This link joins a robot's roll joint to its wrist. Measure forward from the roll joint's front face.

- At 0: the end of a spigot 99.9 across and 3 high, from whose middle a cable tube's collar 34.9 across stands 3 forward; eight M6 threads on circle 55, 12.5 deep, the first 22.5° above the horizontal; a 6 mm pin at radius 39, 60° below the horizontal on the tab's side. The ring behind is 148 across, with a zero tab 16 wide that reaches radius 80, level with the axis on the left, looking forward.
- At 284: the wrist's face, 108 across, with a spigot of 74 by 5, four M8 screws at radius 45, 16° above and below the horizontal on both sides, and a 6 mm dowel at the top, also at radius 45.
- On top, at 110 and 200: a mounting face 57 above the axis, each with two M6 threads 31 apart across the link and 8 deep.

Four leads lie inside in loose turns 48 across and must move freely. A crash bends the link with 5 kN m at the rear, falling evenly to 2.5 at the front. Every gram loads the shoulder. Coolant mist; 1,200 a year.

Low weight and a wide hollow point to an aluminium tube. It is sand-cast in A356 round one core, and faced and bored at both ends.

It starts 148 across, like the ring, narrows to about 85 and widens to a 108 collar for the wrist. The wall is 6.5 to 7. At the end of the cone, 95 from the joint, the section modulus is 35,700 mm³; 4.2 kN m there gives 117 MPa, below the yield of about 165 that T6 heat treatment gives.

In front of the rear wall the inside is never under 70 across, so the turns of cable have 11 mm round them. It also lets a straight driver in from the front: the M6 heads on the 55 circle reach radius 32.5. They clamp a rear wall 29 thick with a 40 mm hole for the leads; the screws are M6 x 40, which puts 11 into the ring's threads. In a crash this wall carries the 5 kN m from the tube in to the screw heads, as a plate turned by its middle. At 14 thick it would meet the tube at radius 70.5 and see about 1.7 x 5,000,000 / (70.5 x 14²) = 615 MPa, far over the yield. At 29 thick it meets the tube at radius 69.4 and sees 1.7 x 5,000,000 / (69.4 x 29²) = 146 MPa, for about 0.5 kg more. It freezes last in the mould, so the foundry sets a riser on it to keep it sound.

The collar has M8 threads 18 deep. A tab lines up with the ring's. Two posts on top carry pairs of M6 threads.

CAD program (CadQuery, mm):

```python
"""Forearm tube. Forward is -x and up is +z; the roll joint's front face lies at x = -202."""

from math import cos, radians, sin
import cadquery as cq


def spoke(radius, angle):
    return radius * cos(radians(angle)), radius * sin(radians(angle))


CLEAR = {2: 2.4, 3: 3.4, 4: 4.5, 5: 5.5, 6: 6.6, 8: 9, 10: 11}
PAD_BLEND = 3
LEAD = 0.5  # lead-in of most seats
DOWEL_D = 6
DOWEL_L = 16
J4_RING_BOSS = 100
J4_RING_FACE = -202
TAB_R = 80
TAB_W = 16
RING_PIN = spoke(39, 240)  # clocks the forearm on the ring
TUBE_REAR, TUBE_WALL_TO, TUBE_FRONT = -199.4, -231, -486  # the rear wall, 29 thick, carries a crash from the tube in to the screws
TUBE_OUTSIDE = [(74, TUBE_REAR), (74, -229), (46.5, -297), (42, -428), (54, -449), (54, TUBE_FRONT)]
TUBE_INSIDE = [(65.8, TUBE_WALL_TO), (40, -296), (35, -428), (35, TUBE_FRONT)]
TUBE_PILOT = [
    (J4_RING_BOSS / 2 + LEAD, TUBE_REAR),
    (J4_RING_BOSS / 2, TUBE_REAR - LEAD),
    (J4_RING_BOSS / 2, J4_RING_FACE),
]
COLLAR_PILOT = [(37, TUBE_FRONT + 6), (37, TUBE_FRONT + LEAD), (37 + LEAD, TUBE_FRONT)]
COLLAR_THREADS = [spoke(45, half + turn) for half in (0, 180) for turn in (-16, 16)]
POST_X, POST_TOP, PAD_SIZE, PAD_PITCH = (-312, -402), 57, (18, 48), 31


def turned(profile, radius=0):
    """A profile (radius, x), closed along the x axis and revolved about it, with its knees rounded."""
    points = [(profile[0][1], 0), *((x, r) for r, x in profile), (profile[-1][1], 0)]
    half = cq.Sketch().polygon([*points, points[0]])
    if radius:
        half = half.vertices("not(<X or >X)").fillet(radius)
    return cq.Workplane("XY").placeSketch(half).revolve(360, (0, 0, 0), (1, 0, 0))


def across(x):
    """A workplane (y, z) square to the tube."""
    return cq.Workplane("YZ", origin=(x, 0, 0))


# Outside
result = turned(TUBE_OUTSIDE, 28)

pad = cq.Sketch().rect(*PAD_SIZE).vertices().fillet(8)
for x in POST_X:
    post = cq.Workplane("XY", origin=(x, 0, 30)).placeSketch(pad).extrude(POST_TOP - 30, taper=2)
    root = cq.selectors.BoxSelector((x - 12, -30, 25), (x + 12, 30, 50), boundingbox=True)
    result = result.union(post).edges(root).fillet(PAD_BLEND)

# tab in line with the ring's
tab = cq.Sketch().rect(20, TAB_R - 72).vertices().fillet(2)
for way in (-1, 1):
    result = result.union(
        cq.Workplane("XY", origin=(TUBE_REAR - 10, (2 - TAB_R - 70) / 2, 0))
        .placeSketch(tab)
        .extrude(way * TAB_W / 2, taper=2)
    )

# Inside
result = result.cut(turned(TUBE_INSIDE, 24))

# Rear seat, way through, screws and pin
result = (
    result.cut(turned(TUBE_PILOT))
    .cut(across(J4_RING_FACE).circle(40 / 2).extrude(TUBE_WALL_TO - J4_RING_FACE))
    .cut(
        across(J4_RING_FACE)
        .polarArray(55 / 2, 22.5, 360, 8)
        .circle(CLEAR[6] / 2)
        .extrude(TUBE_WALL_TO - J4_RING_FACE)
    )
    .cut(across(J4_RING_FACE).pushPoints([RING_PIN]).circle(DOWEL_D / 2).extrude(-DOWEL_L / 2 - 1))
)

# Collar seat, threads and dowel
result = (
    result.cut(turned(COLLAR_PILOT))
    .cut(across(TUBE_FRONT).pushPoints(COLLAR_THREADS).circle(8 / 2).extrude(18))
    .cut(across(TUBE_FRONT).pushPoints([(0, 45)]).circle(DOWEL_D / 2).extrude(8))
)

# Post threads
result = result.cut(
    cq.Workplane("XY", origin=(0, 0, POST_TOP))
    .pushPoints([(x, y) for x in POST_X for y in (-PAD_PITCH / 2, PAD_PITCH / 2)])
    .circle(6 / 2)
    .extrude(-8)
)
```
